The tilting head of a robot's wrist hangs in a fork. One arm of the fork holds its reducer; you design the other arm, which comes off so that the head can go in sideways. Datum: tilt axis at (0, 0) on the joint face, x forward, z up.

- The head's 25 mm stub carries a sealed bearing, 37 mm outside and 7 mm wide, starting 1 mm outside the joint face.
- The wrist body has M5 threads at (−245, 89), (−356, 10), (−345, −57), (−306, −57), (−247, −12) and (−141, 60), a round 5 mm pin at (−141, 40) and a diamond pin at (−326, −60).
- The part also closes the motor room, whose outer rim runs from x = −134 to −365 and z = −68 to 98.
- An M6 zero-point probe sits at (46, 46).

With 8 kg on the tool the bearing sees up to about 200 N at rest and 600 N in hard moves. Mass counts, as it rides at the end of the arm. 400 a year, near the weld.

The bearing's load acts in the plane of the part, so a flat plate that is tall in that plane is stiff enough, and its thickness can go to bearing and screws. It is a sand casting in A356, parted at the joint face, with the outside drafted and rounded.

It is 14 mm thick. The bearing seat is 8.5 mm deep, with a 1 mm relief behind it so that the turning inner ring does not rub. That leaves 4.5 mm of floor, which closes the outside. The bearing ends 1 + 7 = 8 mm from the joint face, which leaves 0.5 mm free behind its outer ring. In a seat only 8 mm deep it would have no end play, and any error in length across the fork would press on that ring when the screws are tightened. The reducer already holds the head sideways, so this bearing can float. Screw heads are sunk 6 mm and keep 8 mm of metal under them.

Two pockets, 8 mm deep from the joint face, leave a 6 mm skin over the motor room and in the arm. They take out mass where no screw needs it. Joint face, bearing seat and both pin holes are machined from the same side, so the bearing's place depends on one set-up.

CAD program (build123d, mm):

```python
"""Support cheek. x and z are measured from the tilt axis; the joint face lies at y = -66, and the outside looks toward -Y."""

import math
from dataclasses import dataclass
from build123d import *

STOCK = 3  # on the machined faces of castings
LEAD = 0.6  # lead-in chamfer
DRAFT = 1.5
JIG_POINT = 118
PITCH = {3: 0.5, 4: 0.7, 5: 0.8, 6: 1, 8: 1.25, 10: 1.5, 12: 1.75, 16: 2}
CLEAR = {3: 3.4, 4: 4.5, 5: 5.5, 6: 6.6, 8: 9, 10: 11, 12: 13.5, 16: 18}
FORK = 66
CHEEK_T = 14
CHEEK_SCREWS = [(-245, 89), (-356, 10), (-345, -57), (-306, -57), (-247, -12), (-141, 60)]
CHEEK_PINS = [(-141, 40), (-326, -60)]  # a round pin locates the cheek, and a diamond pin clocks it
PLANES = {"X": Plane.YZ, "Y": Plane.XZ, "Z": Plane.XY}
CENTRE = (0, 0)
CUT = Mode.SUBTRACT


def point(axis, spot, level):
    """The point at a level along an axis; spot holds the other two coordinates in x, y, z order."""
    k = "XYZ".index(axis[-1])
    return Vector(*spot[:k], level, *spot[k:])


def sign(side):
    return -1 if side[0] == "-" else 1


def seat(side, spot, level, turn=0):
    """The place of a piece whose z points to that side."""
    across = (0, 1, 0) if side[-1] == "X" else (1, 0, 0)
    return Plane(point(side, spot, level), x_dir=across, z_dir=point(side, CENTRE, sign(side))).location * Rot(0, 0, turn)


def polar(radius, angle, centre=CENTRE):
    return (centre[0] + radius * math.cos(math.radians(angle)), centre[1] + radius * math.sin(math.radians(angle)))


def corners(half_u, half_v, centre=CENTRE):
    return [(centre[0] + a * half_u, centre[1] + b * half_v) for a, b in ((1, 1), (-1, 1), (-1, -1), (1, -1))]


def joined(bends):
    """A face from corners (one point) and arcs (three points), with straight lines between them."""
    edges = []
    for bend, following in zip(bends, bends[1:] + bends[:1]):
        if len(bend) == 3:
            edges.append(Edge.make_three_point_arc(*bend))
        if (bend[-1] - following[0]).length > 1e-5:
            edges.append(Edge.make_line(bend[-1], following[0]))
    return Face(Wire(edges))


def outline(*points):
    """A polygon; a third number rounds that corner."""
    bends = []
    for k, corner in enumerate(points):
        here = Vector(*corner[:2])
        if len(corner) == 2 or not corner[2]:
            bends.append([here])
            continue
        back, on = ((Vector(*points[j % len(points)][:2]) - here).normalized() for j in (k - 1, k + 1))
        half, radius = math.acos(back.dot(on)) / 2, corner[2]
        leg = radius / math.tan(half)
        bends.append([here + back * leg, here + (back + on).normalized() * (radius / math.sin(half) - radius), here + on * leg])
    return joined(bends)


def wrap(circles, inset=0):
    """The outline that a band takes anticlockwise round circles (u, v, r); a negative radius is a hollow."""
    circles = [(u, v, r - inset) for u, v, r in circles]
    normals = [math.degrees(math.atan2(b[1] - a[1], b[0] - a[0]) - math.acos((a[2] - b[2]) / math.dist(a[:2], b[:2]))) for a, b in zip(circles, circles[1:] + circles[:1])]
    bends = []
    for k, (u, v, r) in enumerate(circles):
        turn = (normals[k] - normals[k - 1]) % (360 if r > 0 else -360)
        bends.append([Vector(*polar(r, normals[k - 1] + turn * share, (u, v))) for share in (0, 0.5, 1)])
    return joined(bends)


def panel(width, height, radius=0, centre=CENTRE):
    return outline(*[(*spot, radius) for spot in corners(width / 2, height / 2, centre)])


def laid(axis, sketch, level):
    return Pos(point(axis, CENTRE, level)) * (PLANES[axis[-1]] * sketch)


def edges_at(shape, axis, level):
    k = "XYZ".index(axis)
    return [edge for edge in shape.edges() if all(abs(tuple(edge @ t)[k] - level) < 1e-3 for t in (0, 0.4, 1))]


def drafted(axis, circles, start, end, inset=0, radius=0, draft=DRAFT):
    """A body that narrows by the draft from its start to its rounded end."""
    with BuildPart() as body:
        narrow = inset + abs(end - start) * math.tan(math.radians(draft))
        loft([laid(axis, wrap(circles, inset), start), laid(axis, wrap(circles, narrow), end)], ruled=True)
        if radius:
            fillet(edges_at(body, axis, end), radius)
    return body.part


@dataclass
class Flat:
    """A face that is milled to a level, inside a sketch."""
    name: str
    side: str
    sketch: Face
    level: float
    stock: float = STOCK

    def solids(self):
        return [Solid.extrude(laid(self.side, self.sketch, self.level), point(self.side, CENTRE, sign(self.side) * (self.stock + 0.5)))]


@dataclass
class Round:
    """A round feature that goes in from a level, at each of its spots."""
    name: str
    side: str
    spots: list
    level: float
    d: float
    depth: float
    frames: list = None  # for holes in slanted faces

    def places(self):
        return [frame * seat(self.side, spot, self.level, 31) for frame in self.frames or [Location()] for spot in self.spots]

    def solids(self):
        tool = Solid.revolve(Plane.XZ * outline(*self.profile()), 360, Axis.Z)
        return [place * tool for place in self.places()]


@dataclass
class Bore(Round):
    """A flat-bottomed bore. A fit is H7 and has a lead-in; cored is the hole that is there before, island a spigot that stays."""
    fit: bool = False
    cored: float = 0
    island: float = 0
    above: float = 0.5
    lead: float = LEAD

    def profile(self):
        r, lead = self.d / 2, self.lead * (self.fit and not self.island)
        return [(self.island / 2, self.above), (self.island / 2, -self.depth), (r, -self.depth), *([(r, -lead), (r + lead, 0)] if lead else []), (r + lead, self.above)]


@dataclass
class Hole(Round):
    """A drilled hole, with the drill's point beyond the depth."""
    above: float = 0.5
    point: float = 140

    @property
    def drill(self):
        return self.d, self.depth

    def profile(self):
        (d, depth), r = self.drill, self.d / 2
        return [(0, self.above), (0, -depth - d / 2 / math.tan(math.radians(self.point / 2))), (d / 2, -depth), *([(d / 2, -self.depth), (r, -self.depth)] if d < self.d else []), (r, self.above)]


class Tapped(Hole):
    @property
    def drill(self):
        return round(self.d - PITCH[self.d], 2), self.depth + 2 * PITCH[self.d]


class Reamed(Hole):
    @property
    def drill(self):
        return round(self.d - 0.2, 1), self.depth + (0.2 if self.point == JIG_POINT else 1)


def machine(features):
    for feature in features:
        add(feature.solids(), mode=CUT)


def gauge_holes(side, spot, level, wall, frames=None):
    """The thread of a mastering cartridge, and the way for its pin through the rest of the wall."""
    return [Tapped("mastering cartridge", side, [spot], level, 6, 10, frames), *([Hole("gauge pin", side, [spot], level, 3.4, wall + 1, frames)] if wall > 12 else [])]


ARM_SIDE = [(0, 0, 58), (-190, -205, 300), (-327, 60, 38), (-355, -22, 10), (-215, -432, -400)]
HUMP_SIDE = [(-148, 24, 14), (-148, 77, 14), (-190, -5.5, 100), (-327, 60, 37.5), (-346, -56, 12), (-312, -48, 20), (-228, -77, -60)]
CHEEK_GAUGE = (46, 46)
CHEEK_CUTS = [
    Flat("joint face", "+Y", panel(440, 180, 0, (-152, 15)), -FORK),
    Bore("bearing seat", "+Y", [CENTRE], -FORK, 37, 8.5, fit=True),  # the bearing ends at 8 and floats
    Bore("inner ring relief", "+Y", [CENTRE], -FORK - 8.5, 32, 1),
    Reamed("pins", "+Y", CHEEK_PINS, -FORK, 5.02, 9),
    Hole("screws", "+Y", CHEEK_SCREWS, -FORK, CLEAR[5], CHEEK_T + 1),
    *gauge_holes("-Y", CHEEK_GAUGE, -FORK - CHEEK_T, CHEEK_T),
    Bore("screw heads", "-Y", CHEEK_SCREWS, -FORK - CHEEK_T, 10, CHEEK_T - 8),
]


def cheek_body():
    side = [(0, 0, 58), (*CHEEK_GAUGE, 14), (-110, -8, 100), *ARM_SIDE[1:3], *HUMP_SIDE[4:]]
    return drafted("Y", side, -FORK + STOCK, -FORK - CHEEK_T, radius=6)


def cheek_casting():
    with BuildPart() as cheek:
        add(cheek_body())
        for pocket in ([(-62, 10, 30), (-104, 22, 26)], [(-185, 50, 30), (-318, 56, 28), (-326, -10, 16)]):
            add(drafted("Y", pocket, -FORK + STOCK, -FORK - 8, radius=4, draft=5), mode=CUT)
    return cheek.part


with BuildPart() as cheek:
    add(cheek_casting())
    machine(CHEEK_CUTS)

result = cheek.part
```
